Above the arm roots of a quadcopter frame lies a deck that clamps them and carries the electronics. Datum: centre of the motors, tail toward +y, mm.

- M3 screws from below must find a thread here at (±15.25, ±15.25), where they go on up as board studs, and at (±12.6, 0), where a nut may stand above the plate.
- Boards lie flat over the stud positions.
- M3 arm screws pass at (±15, ±26.5) and locate the arms.
- Tail posts, M3, at (±13.5, 78.6).
- Optional boards on a 20 square, M3.
- Video unit centred near y 54: 30.5 square M3, 25.5 square M2 or 20 square M2.
- Each arm, at 36° to x, brings 1.1 N·m in flight and up to 9.6 N·m in a crash.
- Stay within 22 of the centre line at y 70.
- 300 needed yearly.

Phenolic laminate 2.5 mm thick, routed, gives a flat deck without tooling, but it is too thin to hold an M3 thread. Steel inserts therefore go into 4.1 mm holes at the four studs. Their heads sink into seats 5.6 mm wide and 0.6 mm deep, flush under the boards, and the screws pull those heads down onto the laminate. The two holes at (±12.6, 0) are also 4.1 mm, for press nuts that stand on top.

The arm screws run in close 3.05 mm holes, those of the tail posts in 3.2 mm ones. The video unit gets round holes for its two larger squares. For the 20 mm square there are slots 8.4 mm long, so the unit can shift fore and aft.

The plate is 25.4 mm to each side over the arms and 18.8 mm at the tail, clear of the propellers. Windows save mass. A crash may crack the edge over an arm; to be tested.

The part in CadQuery (millimetres):

```python
"""Middle plate."""

import cadquery as cq

DECK_T = 2.5
M3_CLOSE = 3.05
M3_CLEAR = 3.2
M2_CLEAR = 2.2
NUT_HOLE = 4.1
BUSH_HEAD = 0.6
BUSH_SEAT_D = 5.6
THIN_R = 0.8
PLATE_CHAMFER = 0.3
STACK, STACK_MEDIUM, STACK_SMALL = 30.5, 25.5, 20  # standard board and video unit squares
VIDEO_Y = 54
FRONT_POST = (15, -26.5)
REAR_POST = (15, 26.5)
TAIL_POST = (13.5, 78.6)
KEY_SCREW = (12.6, 0)
WAIST = [(18.1, 6.8, 8), (25.4, 14.3, 2), (25.4, 25.3, 2)]
MIDDLE_FRONT = [(0, -27.3, 70), (18.8, -31.2, 2)]
REAR_DECK = [(17.2, 32, 2), (17.2, 35.8), (18.8, 37.3), (18.8, 41.2), (15.2, 43.8, 4), (15.2, 64.8, 4), (18.8, 67.6), (18.8, 71.6), (16.8, 73.4),
             (17.8, 76), (17.8, 80.6), (15, 83), (11.5, 83), (7.8, 77.4), (0, 75.3, 3)]
CENTRE_WINDOW = (11, 18.6)
DECK_DIAMOND = [(0, 14), (3.5, 19), (0, 24)]
REAR_WINDOW = [(0, 55), (3.8, 57.4), (2.3, 68.5)]
REAR_LOUVRE = [(3.2, 46.6), (8.6, 50.4), (8.6, 54.8), (3.2, 51.6)]
VIDEO_SLOT, VIDEO_SLOT_W, VIDEO_SLOTS_Y, VIDEO_SLOT_PITCH = 8.4, 2.3, 53, 20.4


def flipped(corners, sx=-1, sy=1):
    return [(sx * x, sy * y, *r) for x, y, *r in corners]


def whole(half):
    """An outline from its +x half."""
    return half + flipped([c for c in reversed(half) if c[0]])


def pair(*points):
    return [(side * x, y) for x, y in points for side in (1, -1)]


def square(pitch, y=0):
    return pair((pitch / 2, y - pitch / 2), (pitch / 2, y + pitch / 2))


def rounded(corners, radius=THIN_R):
    """A wire through the corners, each rounded by its own radius or by the common one."""
    points = [cq.Vector(c[0], c[1], 0) for c in corners]
    face = cq.Face.makeFromWires(cq.Wire.makePolygon(points, close=True))
    for point, corner in zip(points, corners):
        r = corner[2] if len(corner) > 2 else radius
        if r:
            vertex = min(face.Vertices(), key=lambda v: (v.Center() - point).Length)
            face = face.fillet2D(r, [vertex])
    return face.outerWire()


def prism(*outlines):
    """The outlines extruded through the plate's thickness."""
    return cq.Workplane("XY").newObject([rounded(c) for c in outlines]).toPending().extrude(DECK_T)


plate = (
    prism(whole(MIDDLE_FRONT + flipped(WAIST[::-1], 1, -1) + WAIST + REAR_DECK))
    .faces("|Z").edges().chamfer(PLATE_CHAMFER)
)

centre_window = (
    cq.Workplane("XY")
    .placeSketch(cq.Sketch().rect(*CENTRE_WINDOW).vertices().fillet(THIN_R))
    .extrude(DECK_T)
)
windows = prism(whole(DECK_DIAMOND), flipped(whole(DECK_DIAMOND), 1, -1), whole(REAR_WINDOW), REAR_LOUVRE, flipped(REAR_LOUVRE))
video_slots = (
    cq.Workplane("XY", origin=(0, VIDEO_SLOTS_Y, 0))
    .rarray(STACK_SMALL, VIDEO_SLOT_PITCH, 2, 2)
    .slot2D(VIDEO_SLOT, VIDEO_SLOT_W, 90)
    .extrude(DECK_T)
)
plate = plate.cut(centre_window).cut(windows).cut(video_slots)

result = (
    plate.faces(">Z").workplane(origin=(0, 0, DECK_T))
    .pushPoints(pair(FRONT_POST, REAR_POST)).hole(M3_CLOSE)
    .pushPoints(pair(TAIL_POST) + square(STACK_SMALL) + square(STACK, VIDEO_Y)).hole(M3_CLEAR)
    .pushPoints(square(STACK_MEDIUM, VIDEO_Y)).hole(M2_CLEAR)
    .pushPoints(pair(KEY_SCREW)).hole(NUT_HOLE)
    .pushPoints(square(STACK)).cboreHole(NUT_HOLE, BUSH_SEAT_D, BUSH_HEAD)
)
```
